Under each motor of a spraying drone, an open-bottomed housing holds the speed controller; this part closes it and cools the controller. Seen from the motor's axis, with x pointing outboard, the housing's rim is a 45 mm radius whose flanks taper to 62 mm wide at x = -62, with a 40 mm wide nose out to x = 55. It has M3 threads at (28, ±28.5) and (-46, ±29.5). The controller stands on the inner face, with M3 threads at (-33, ±13). On four of a drone's six motors a nozzle holder hangs below by four M3 screws on a 32 mm circle, at 45° to x, which reach 3.5 mm in. Expect spray and rotor wash; 1,800 a year. The housing is not sealed and must drain; all that is electric in it is potted or sealed.

The job is a flat lid that spreads heat and holds threads, so it is laser-cut 6061 plate. Aluminium carries the controller's heat out to the face in the rotor wash.

The thickness is 4 mm. The holder's screws reach 3.5 mm in, which gives seven turns of M3 and leaves 0.5 mm before they could touch the controller. That saves nuts, which would have no room under it.

The outline follows the housing's rim, with 7 mm blends where the nose joins the round. Six holes of 3.4 mm pass the screws of housing and controller; the four on the 32 mm circle are drilled and tapped after cutting. At least 3 mm of metal is left between any hole and the edge.

All covers get the holder's threads, also the two of each drone that carry no nozzle, so there is one part to stock.

A 5 mm hole at (30, 0), clear of both controller and nozzle holder, drains the housing. Screws or the controller shut every other hole, and without this one water would stand up to 7.5 mm deep before it ran off into the arm.

The model, in build123d:

```python
"""Housing cover."""

import math
from build123d import *

CLEAR = {3: 3.4, 4: 4.5, 5: 5.5, 6: 6.6}
POD_R = 45
POD_REAR = -62
POD_REAR_W = 62
POD_NOSE = 55
POD_NOSE_W = 40
POD_BLEND = 7
COVER_T = 4
COVER_SCREWS = [(28, 28.5), (28, -28.5), (-46, 29.5), (-46, -29.5)]
ESC_SCREWS = [(-33, 13), (-33, -13)]
HOLDER_PCD = 32
DRAIN_D, DRAIN_AT = 5, (30, 0)  # clear of controller and nozzle holder


def sin(a):
    return math.sin(math.radians(a))


def cos(a):
    return math.cos(math.radians(a))


def tan(a):
    return math.tan(math.radians(a))


def polar(r, a):
    return r * cos(a), r * sin(a)


def bored(holes):
    """Round holes as a sketch, from pairs of a diameter and its places."""
    with BuildSketch() as circles:
        for d, places in holes:
            with Locations(*places):
                Circle(d / 2)
    return circles.sketch


HOLDER_SCREWS = [polar(HOLDER_PCD / 2, 45 + 90 * k) for k in range(4)]


def pod_drop(inset, rear):
    """Round under the motor and tapered toward the arm."""
    flank = math.degrees(math.atan2(POD_REAR_W / 2, POD_REAR) - math.acos(POD_R / math.hypot(POD_REAR, POD_REAR_W / 2)))
    x, y = polar(POD_R - inset, flank)
    half = y - (rear - x) / tan(flank)
    with BuildSketch() as drop:
        with BuildLine():
            Polyline((x, y), (rear, half), (rear, -half), (x, -y))
            ThreePointArc((x, -y), (POD_R - inset, 0), (x, y))
        make_face()
    return drop.sketch


def pod_plan():
    drop = pod_drop(0, POD_REAR)
    with BuildSketch() as plan:
        add(drop)
        with Locations((POD_NOSE / 2, 0)):
            RectangleRounded(POD_NOSE, POD_NOSE_W, 4)
        fillet([v for v in plan.vertices() if v.X > 10 and abs(math.hypot(v.X, v.Y) - POD_R) < 0.01], POD_BLEND)
    return plan.sketch


plan = pod_plan()
with BuildPart() as cover:
    with BuildSketch():
        add(plan)
        add(bored([(CLEAR[3], COVER_SCREWS + ESC_SCREWS), (3, HOLDER_SCREWS), (DRAIN_D, [DRAIN_AT])]), mode=Mode.SUBTRACT)
    extrude(amount=COVER_T)

result = cover.part
```
